- Hangs a small rover's wheel from one side; nine a year.
- Datum: axle on z with the tyre's middle at z = 0, and y up.
- The tyre is 88 mm in diameter and its side lies at z = 19.
- A foot plate rests on top at y = 59. Two 2.9 × 16 mm tapping screws come down through its 3 mm thickness at x = ±7.5, z = 26.5.
- A metal axle tube with a 28 mm spigot, from z = 22 to 31, is bonded in and must not turn. Its outer end has a slot across it, 5 mm wide and 5.5 mm deep. Its 25.3 mm bore must stay free for the 25 mm motor.
- A cover lies at z = 31, held by 2.2 mm screws at x = ±7.5, y = 18 and 42. Its ribs reach in to z = 29.1 near y = 42.
- A 3 mm motor lead runs from the tube up to a grommet at x = 0, z = 28, whose 5.8 mm lip stands 1 mm below the foot plate. No pull on it may reach the motor.
- Load: 17.8 N at the tyre, 0.8 N m about the axle.

One printed PA12 piece combines arm, ring and lead channel. It is 9 mm thick and starts at z = 22, 3 mm clear of the tyre.

The wheel's load acts 26.5 mm from the bracket's middle: 17.8 × 26.5 = 472 N mm. At axle height only the ring's two 2.4 mm walls remain beside the bore. Even without help from the tube they see 472 × 4.5/292 = 7 MPa.

The bore is 28.2 mm, with room for glue. A key at its lower side enters the tube's slot and takes the motor's torque, about 60 N at its radius.

A channel 5 mm wide guides the lead up the 24 mm arm. Near the top its floor rises to a bed at z = 26.9, so the cover's ribs squeeze the 3 mm lead to 2.2 mm and stop any pull. A recess at the top edge clears the grommet's lip.

The part in build123d (millimetres):

```python
"""Wheel bracket."""

from functools import cache
from build123d import *

AXLE_DROP = 121  # the axle lies so far below the leg's knee joint, from which FOOT_SOLE is counted
PILOT = 2.3
SMALL_PILOT = 1.7
POCKET_PLAY = 0.3
GLUE_PLAY = 0.2
FOOT_SOLE = -59
FOOT_PLATE = 3
FOOT_UNDER = FOOT_SOLE - FOOT_PLATE
BRACKET_WIDTH = 24
BRACKET_BOSS_D = 33
BRACKET_IN = 22
BRACKET_OUT = 31
BRACKET_TOP = AXLE_DROP + FOOT_UNDER
BRACKET_SCREW_X, BRACKET_SCREW_Z, BRACKET_LEAD_Z = 7.5, 26.5, 28
COVER_ROWS = (18, 42)
COVER_SCREWS = [(x, y) for x in (-7.5, 7.5) for y in COVER_ROWS]
BUSH_LIP = (5.8, 1)
JAW_GAP = 2.2
JAW_LENGTH = 10
MOTOR_D = 25
TUBE_BORE = MOTOR_D + POCKET_PLAY
TUBE_SPIGOT_D = 28
LEAD_SLOT, LEAD_SLOT_DEPTH = 5, 5.5
DOWN = (Align.CENTER, Align.CENTER, Align.MAX)


def bracket_sketch(z):
    with BuildSketch(Plane.XY.offset(z)) as keyhole:
        Circle(BRACKET_BOSS_D / 2)
        Rectangle(BRACKET_WIDTH, BRACKET_TOP, align=(Align.CENTER, Align.MIN))
    return keyhole.sketch


@cache
def make_wheel_bracket():
    with BuildPart() as bracket:
        extrude(bracket_sketch(BRACKET_IN), BRACKET_OUT - BRACKET_IN)
        with Locations(Plane.XY.rotated((180, 0, 0)).offset(-BRACKET_IN)):
            CounterSinkHole((TUBE_SPIGOT_D + GLUE_PLAY) / 2, TUBE_SPIGOT_D / 2 + 0.5, None, 90)
        with Locations((0, 0, BRACKET_OUT)):
            with Locations(*COVER_SCREWS):
                Hole(SMALL_PILOT / 2, 6)
            Box(LEAD_SLOT, BRACKET_TOP, LEAD_SLOT_DEPTH, align=(Align.CENTER, Align.MIN, Align.MAX), mode=Mode.SUBTRACT)  # channel for the lead
            with Locations((0, -TUBE_BORE / 2)):  # key for the axle tube
                Box(LEAD_SLOT - POCKET_PLAY, 2, LEAD_SLOT_DEPTH - 0.5, align=(Align.CENTER, Align.MAX, Align.MAX))
        with Locations((0, COVER_ROWS[-1], BRACKET_LEAD_Z - JAW_GAP / 2)):  # bed of the lead's clamp
            Box(LEAD_SLOT, JAW_LENGTH, LEAD_SLOT_DEPTH / 2, align=DOWN)
        with Locations((0, BRACKET_TOP, BRACKET_LEAD_Z)):  # room for the grommet's lip
            Box(BUSH_LIP[0] + 2 * POCKET_PLAY, BUSH_LIP[1] + POCKET_PLAY, BUSH_LIP[0] + 2 * POCKET_PLAY, align=(Align.CENTER, Align.MAX, Align.CENTER), mode=Mode.SUBTRACT)
        with Locations(Plane.ZX.offset(BRACKET_TOP)):
            with Locations((BRACKET_SCREW_Z, -BRACKET_SCREW_X), (BRACKET_SCREW_Z, BRACKET_SCREW_X)):
                Hole(PILOT / 2, 14)
    return bracket.part


result = make_wheel_bracket()
```
